In a vertical lift, one part must carry both the foot of the ball screw and the servo that drives it by belt from below. Take the screw's axis as origin, with x toward the motor. The screw's bearing stands on top, held by four M6 screws on a 70 mm circle; its 57 mm spigot dips 10 mm into the part. The thrust is 2 kN downward in use; at its peak torque the motor could push with 7 kN if the lift jammed. Three posts support the part from below with M8 screws at (-42, ±32) and (52, 0), and must allow 1.5 mm of shift while the screw is being aligned. The motor's axis lies at x = 158.85 and must move 10 mm inward and 2 mm outward. It has a pilot of 70 x 3 mm and four M6 screws on a 90 mm circle. Frame uprights leave 90 mm of width. Yearly need: 300.

Bearing and motor have to keep their distance under belt tension, so both stand on one flat plate, 264 x 86 x 12 mm. It is laser-cut from S235 and zinc-plated. A width of 86 leaves 2 mm to each upright, just more than the shift allowed at the posts. Their holes are 11 mm for M8.

The weakest section is beside the 58 mm hole for the spigot, where 28 mm of width remains. With the screw between posts 94 mm apart, 2 kN gives 2000 x 42 x 52 / 94 / 672 = 69 MPa. A jam at 7 kN would bring it to about 240 MPa, the yield point of S235, so the drive's torque has to be limited below its peak.

The motor's openings are slots with 12 mm of run. A slot for the 70 mm pilot right through the plate would break into the screw slots. So the pilot gets a milled recess 3.5 mm deep, and only a 48 mm slot goes through for the shaft. The bearing's M6 threads are cut in the plate, 12 mm long.

The model, in FreeCAD:

```python
"""Drive plate. The screw's axis stands at x = 1100, y = 0 here, and the underside lies on z = 0."""

import math
import FreeCAD as App
import Part
from FreeCAD import Vector

SCREW_X = 1100
SUPPORT = (68, 85, 57)
DRIVE_X = (1046, 1310)
DRIVE_W = 86
DRIVE_T = 12
BELT_SPAN = 158.85
MOTOR_X, BELT_SETTING = SCREW_X + BELT_SPAN, (-10, 2)
SERVO_PILOT = (70, 3)


def polar(r, turn, z=0.0):
    return Vector(r * math.cos(math.radians(turn)), r * math.sin(math.radians(turn)), z)


def circle(d, count, z=0.0, start=0.0):
    return [polar(d / 2, start + 360 * k / count, z) for k in range(count)]


def grid(xs, ys, z=0.0):
    return [Vector(x, y, z) for x in xs for y in ys]


def both(v, about=0):
    return about - v, about + v


def slot(run, d, centre, height):
    """An upright slot along x; run is the distance between the centres of its ends."""
    h, r = run / 2, d / 2
    a, b = centre + Vector(-h, -r, 0), centre + Vector(h, -r, 0)
    c, e = centre + Vector(h, r, 0), centre + Vector(-h, r, 0)
    wire = Part.Wire([
        Part.LineSegment(a, b).toShape(),
        Part.Arc(b, centre + Vector(h + r, 0, 0), c).toShape(),
        Part.LineSegment(c, e).toShape(),
        Part.Arc(e, centre + Vector(-h - r, 0, 0), a).toShape(),
    ])
    return Part.Face(wire).extrude(Vector(0, 0, height))


POST = (20, 11)  # the drive floats on its posts' screws until the nut has centred it
POST_SPOTS = grid([SCREW_X - 42], both(32)) + [Vector(SCREW_X + 52, 0, 0)]
SUPPORT_BOLTS = circle(70, 4, start=45)
MOTOR_BOLTS, PILOT_RECESS = circle(90, 4, start=45), [size + 0.5 for size in SERVO_PILOT]
DRIVE_HOLES = [Part.makeCylinder(6 / 2, DRIVE_T, p + Vector(SCREW_X, 0, 0)) for p in SUPPORT_BOLTS]
DRIVE_HOLES += [Part.makeCylinder(POST[1] / 2, DRIVE_T, p) for p in POST_SPOTS]
SLOT_X, SLOT_L = MOTOR_X + sum(BELT_SETTING) / 2, BELT_SETTING[1] - BELT_SETTING[0]


def drive_blank():
    plate = Part.makeBox(DRIVE_X[1] - DRIVE_X[0], DRIVE_W, DRIVE_T, Vector(DRIVE_X[0], -DRIVE_W / 2, 0))
    corners = [e for e in plate.Edges if abs(e.CenterOfMass.z - DRIVE_T / 2) < 0.01]
    plate = plate.makeFillet(5, corners)
    openings = [Part.makeCylinder(SUPPORT[2] / 2 + 0.5, DRIVE_T, Vector(SCREW_X, 0, 0))]
    # the motor slides, to take the belt and to tighten it
    motor = Vector(SLOT_X, 0, 0)
    openings.append(slot(SLOT_L, 48, motor, DRIVE_T))
    openings += [slot(SLOT_L, 9, motor + p, DRIVE_T) for p in MOTOR_BOLTS]
    return plate.cut(openings + DRIVE_HOLES)


plate = drive_blank()
plate = plate.cut(slot(SLOT_L, PILOT_RECESS[0], Vector(SLOT_X, 0, DRIVE_T), -PILOT_RECESS[1]))

result = plate
Part.show(result)
```
